- Upper bearer of the two folding blades of a drone's propeller. The hub below is the lower one.
- Datum: centre of the hub's block, on its top face, where this part rests. That face measures 24.9 × 25.5 mm.
- The blades pivot at ±26 mm on steel bushes, 7.94 mm outside, which rise 1.5 mm above the block's face. An M5 bolt with an 8.5 mm head goes through each.
- The blade roots have a 13 mm radius, and turn under 22 mm washers that must be covered.
- Load: each blade pulls outward with 1.7 kN, of which about 1 kN comes here. Half of the rotor's 125 N thrust also lifts each blade against this part.
- Outdoors, at up to 4,000 rpm.
- 8,000 a year.

A bolt held only by the hub would bend under the blade's pull. With this plate on top, the bush is supported at both ends.

At 8,000 a year a flat outline is best blanked. I use 3.04 mm 5052-H32 sheet, 96 × 26 mm with rounded corners, which covers washers and roots. Two 8 mm seats, 1.5 mm deep, are then milled for the bushes, because their spacing sets where the blades run.

Each seat bears 1,000 / (7.94 × 1.5) = 84 MPa, well below yield. The two pulls oppose each other through the plate. Across a pivot hole about 59 mm² remain, so that tension is only 17 MPa.

The 5.5 mm bolt holes leave a 1.5 mm floor under each head, which clamps the plate on the bush. The blades' lift also bends the overhanging ends. That load is still to be tested together with the pull.

The model, in CadQuery:

```python
"""Hub plate."""

import cadquery as cq

M5_CLEAR = 5.5
HUB_L = 96
HUB_W = 26
HUB_CORNER = 10.5
BLADE_PIVOT = 26
BLADE_BUSH_D = 8
HUB_PLATE_T = 3.04
BUSH_SUNK = 1.5  # the bush stands in counterbores of hub and plate, which carry the blade's pull in double shear

PIVOTS = [(-BLADE_PIVOT, 0), (BLADE_PIVOT, 0)]

plate = (
    cq.Workplane("XY")
    .rect(HUB_L, HUB_W)
    .extrude(HUB_PLATE_T)
    .edges("|Z")
    .fillet(HUB_CORNER)
)
holes = cq.Workplane("XY").pushPoints(PIVOTS).circle(M5_CLEAR / 2).extrude(HUB_PLATE_T)
bushes = cq.Workplane("XY").pushPoints(PIVOTS).circle(BLADE_BUSH_D / 2).extrude(BUSH_SUNK)

result = plate.cut(holes).cut(bushes)
```
